Please design the starboard screw of a small underwater vehicle. It turns clockwise seen from astern when driving ahead, up to 3,000 rpm, and also runs in reverse. The motor gives 0.3 N m, 0.6 at its peak. We want about 40 N standing still and useful thrust at 1.8 m/s.

Datum: the hub's front face; distances run aft.

- It slides on a 6.35 mm shank and is held by a nut, 11.1 mm across flats, whose face comes at 22 mm.
- A key on the driving ring, 12 mm across, 3 mm wide and 1.5 mm high, stands up from the datum across the shank.
- The nozzle round it is 104.8 mm inside at 7 mm and narrows to 100.2 mm at 21 mm.

Sand, weed and sea water are normal. 400 a year.

Twisted blades at 400 a year call for a mould, and glass-filled nylon gives stiff, tough blades that don't corrode. The mould's parting follows the blades.

Three right-handed blades reach 98 mm, which keeps them off the narrowing nozzle. The pitch is 68 mm: at 3,000 rpm the screw would advance 3.4 m/s without slip, so it still pulls at 1.8 m/s. The blades taper from 4.6 mm thick at the root to 1.3 mm at the tip, with 1 mm fillets at the hub.

The hub is 12 mm across and 22 mm long. A slot 3.3 mm wide and 1.7 mm deep fits over the key. At peak torque each side takes 0.6 / (2 × 0.0044) = 68 N on about 3.9 mm², or 17 MPa. The bore tapers from 6.85 to 6.45 mm for draft.

The gate lies in a notch 0.6 mm deep in the aft face, so what is left of it can't tilt the nut.

The part in CadQuery (millimetres):

```python
"""Starboard propeller."""

import cadquery as cq
from math import cos, hypot, pi, radians, sin, tan

SIDES = (-1, 1)
COLLET_SHANK = 6.35
PROP_HUB_D = 12
PROP_HUB_L = 22
DOG_W = 3
DOG_H = 1.5
PROP_D, PROP_PITCH = 98, 68
PROP_THICKNESSES = (4.6, 3.7, 2.8, 1.9, 1.5, 1.3)
BLADES, BLADE_Z, BLADE_EDGE, BLADE_ROOT_R, BLADE_FILLET = 3, 10, 0.9, 4.6, 1
BLADE = [(0, 16, 70), (0.15, 20, 68), (0.38, 20, 62), (0.7, 12, 47), (0.87, 6, 40), (1, 0, 33)]  # share of the span, skew and width in degrees
BLADE_MIDDLE = 18  # the skew at which the screw surface crosses BLADE_Z
GATE_SINK, PROP_GATE_NOTCH = 0.6, 3  # depth and width of the notch that keeps the gate's vestige off the nut


def helix_point(r, angle, rise=0.0):
    """A point on the blades' screw surface; the angle counts toward the leading edge, and z toward the nut."""
    a = radians(-angle)
    return cq.Vector(r * cos(a), r * sin(a), BLADE_Z - PROP_PITCH * (angle - BLADE_MIDDLE) / 360 + rise)


def blade():
    wires, caps = [], []
    chord = [k / 3 - 1 for k in range(7)]
    for (share, skew, width), thick in zip(BLADE, PROP_THICKNESSES):
        r = BLADE_ROOT_R + share * (PROP_D / 2 - BLADE_ROOT_R)
        steep = hypot(1, PROP_PITCH / (2 * pi * r))
        face, back = [
            cq.Edge.makeSpline(
                [
                    helix_point(r, skew + t * width / 2, s * steep * (thick - (thick - BLADE_EDGE) * t * t) / 2)
                    for t in chord
                ],
                parameters=list(range(7)),
            )
            for s in SIDES
        ]
        wires.append(
            cq.Wire.assembleEdges(
                [
                    face,
                    cq.Edge.makeLine(face.endPoint(), back.endPoint()),
                    back,
                    cq.Edge.makeLine(back.startPoint(), face.startPoint()),
                ]
            )
        )
        caps.append(cq.Face.makeRuledSurface(face, back))
    sides = cq.Solid.makeLoft(wires).Faces()
    return cq.Solid.makeSolid(cq.Shell.makeShell([caps[0], *sides, caps[-1]])).fix()


one = blade()
blades = (
    cq.Workplane("XY")
    .polarArray(0, 0, 360, BLADES)
    .eachpoint(lambda loc: one.moved(loc), useLocalCoordinates=True)
)

hub = (
    cq.Workplane("XZ")
    .polyline(
        [
            (0, 0),
            ((PROP_HUB_D - 0.2) / 2, 0),
            (PROP_HUB_D / 2, BLADE_Z),
            ((PROP_HUB_D - 0.3) / 2, PROP_HUB_L),
            (0, PROP_HUB_L),
        ]
    )
    .close()
    .revolve(360, (0, 0, 0), (0, 1, 0))
)

part = (
    hub.union(blades)
    .edges("%BSPLINE")
    .filter(lambda e: all(hypot(v.X, v.Y) < PROP_HUB_D / 2 + 0.1 for v in e.Vertices()))
    .fillet(BLADE_FILLET)
)

dog_w, dog_h = DOG_W + 0.3, DOG_H + 0.2
dog_top = dog_w - 2 * dog_h / tan(radians(88))
dog_slot = (
    cq.Workplane("XZ")
    .polyline([(-dog_w / 2, 0), (dog_w / 2, 0), (dog_top / 2, dog_h), (-dog_top / 2, dog_h)])
    .close()
    .extrude(PROP_HUB_D, both=True)
)
bore = cq.Workplane(obj=cq.Solid.makeCone((COLLET_SHANK + 0.5) / 2, (COLLET_SHANK + 0.1) / 2, PROP_HUB_L))
gate_notch = (
    cq.Workplane("XY")
    .box(PROP_HUB_D, PROP_GATE_NOTCH, GATE_SINK, centered=(False, True, False))
    .translate((0, 0, PROP_HUB_L - GATE_SINK))
)

result = part.cut(dog_slot).cut(bore).cut(gate_notch)
```
